At the end of a robot's arm a flange joins two welded ears, 10 mm thick and 154 mm apart inside, to a bought tool rotator. The rotator's own flange is 252 x 272 mm, with six M12 threads at x ±108 mm and y -118, 0 and 118 mm from its axis and slip holes for two 10 mm dowels at y 100 and -90 mm; the ears stand parallel to y, from -115 to 130 mm, with the arm's end between them, and bend the joint with up to 7.6 kN m about the x axis. On its outer side each ear has a pin boss 70 mm across at y -70 mm and one 55 mm across at y 119 mm; with the pins' heads and caps they reach x ±110.5 and ±100.5 mm. Screws are put in from the ears' side, tools get changed on site, and 40 flanges are made a year.

The screws can't go between the ears and still be reached with a driver, so they stay in two rows outside them. Their axes are 21 mm from the ears' outer faces, which leaves 12 mm beside each head for weld and key. The pin at y 119 mm comes within 7.5 mm of the nearest screws' axes, up to 107 mm above the plate. A 10 mm hexagon bit 200 mm long passes it and keeps the torque wrench beyond the pin; a short bit doesn't, and the short arm of a hexagon key can't give the 120 N m or so that these screws need.

Bending of 7.6 kN m over rows 236 mm apart puts 16 kN on each of the two end screws that it pulls, well within an M12 of grade 10.9. The plate is 12 mm S355 and takes the rotator's full outline, 252 x 272 mm with 18 mm corners, so that the two flanges back each other up to the edge.

The dowels are pressed into this plate, in reamed holes 0.03 mm under size, and slip into the rotator. Their unequal distances from the axis keep the tool from going on upside down. The middle has a 90 mm hole.

Laser cutting does outline and holes. The ears' welds draw the plate's edges away from the rotator, so it is then pressed flat again, to 0.2 mm. Only the dowel holes are reamed, after that.

The model, in build123d:

```python
"""Tool plate."""

import math
from collections import namedtuple
from build123d import *

CLEAR = {3: 3.4, 4: 4.5, 6: 6.6, 8: 9, 10: 11, 12: 13.5, 16: 17.5}
DOWEL_D = 10
DOWEL_TIGHT = 0.03
DOWEL_SEAT = DOWEL_D - DOWEL_TIGHT
TOOL_PLATE_T = 12
TOOL_FLANGE = (126, 136)
TOOL_BOLTS = [(x, y) for x in (-108, 108) for y in (-118, 0, 118)]  # outside the ears' welds, and a driver passes the bosses
TOOL_DOWELS = [(0, 100), (0, -90)]
Lobe = namedtuple("Lobe", "x y r")


def polar(r, degrees):
    return Vector(r * math.cos(math.radians(degrees)), r * math.sin(math.radians(degrees)))


def bearing(a, b):
    """The direction from a to b in degrees."""
    way = Vector(b) - Vector(a)
    return math.degrees(math.atan2(way.Y, way.X))


def outline(*corners):
    """A face, drawn counterclockwise: (x, y) is a corner, (x, y, r) a rounded one, and a Lobe an arc about its centre (r < 0: hollow)."""
    spots = [Vector(c[0], c[1]) for c in corners]
    radii = [c.r if isinstance(c, Lobe) else 0 for c in corners]
    ways = [bearing(a, b) + math.degrees(math.asin((p - q) / (b - a).length))
            for a, b, p, q in zip(spots, spots[1:] + spots[:1], radii, radii[1:] + radii[:1])]
    turns = []
    for corner, spot, r, before, after in zip(corners, spots, radii, ways[-1:] + ways, ways):
        turn = (after - before + 180) % 360 - 180
        if r:
            turn = (after - before) % 360 if r > 0 else -((before - after) % 360)
        elif len(corner) == 3:
            r = math.copysign(corner[2], turn)
            spot += polar(r / math.cos(math.radians(turn / 2)), before + turn / 2 + 90)
        turns.append([spot + polar(r, before + turn * k / 2 - 90) for k in range(3)])
    edges = []
    for here, ahead in zip(turns, turns[1:] + turns[:1]):
        if (here[0] - here[2]).length > 1e-6:
            edges.append(Edge.make_three_point_arc(*here))
        edges.append(Edge.make_line(here[2], ahead[0]))
    return Face(Wire(edges))


def rounded(x0, y0, x1, y1, r):
    return outline((x0, y0, r), (x1, y0, r), (x1, y1, r), (x0, y1, r))


def holes(d, *spots, on=None, depth=1000):
    """Holes in the piece that is being built, square to the plane "on"."""
    with Locations(*[(on or Plane.XY).location * Pos(*spot) for spot in spots]):
        Hole(d / 2, depth)


def tool_flange():
    x, y = TOOL_FLANGE
    return rounded(-x, -y, x, y, 18)


with BuildPart() as part:
    extrude(tool_flange(), TOOL_PLATE_T)
    holes(CLEAR[12], *TOOL_BOLTS)
    holes(DOWEL_SEAT, *TOOL_DOWELS)
    holes(90, (0, 0))

result = part.part
```
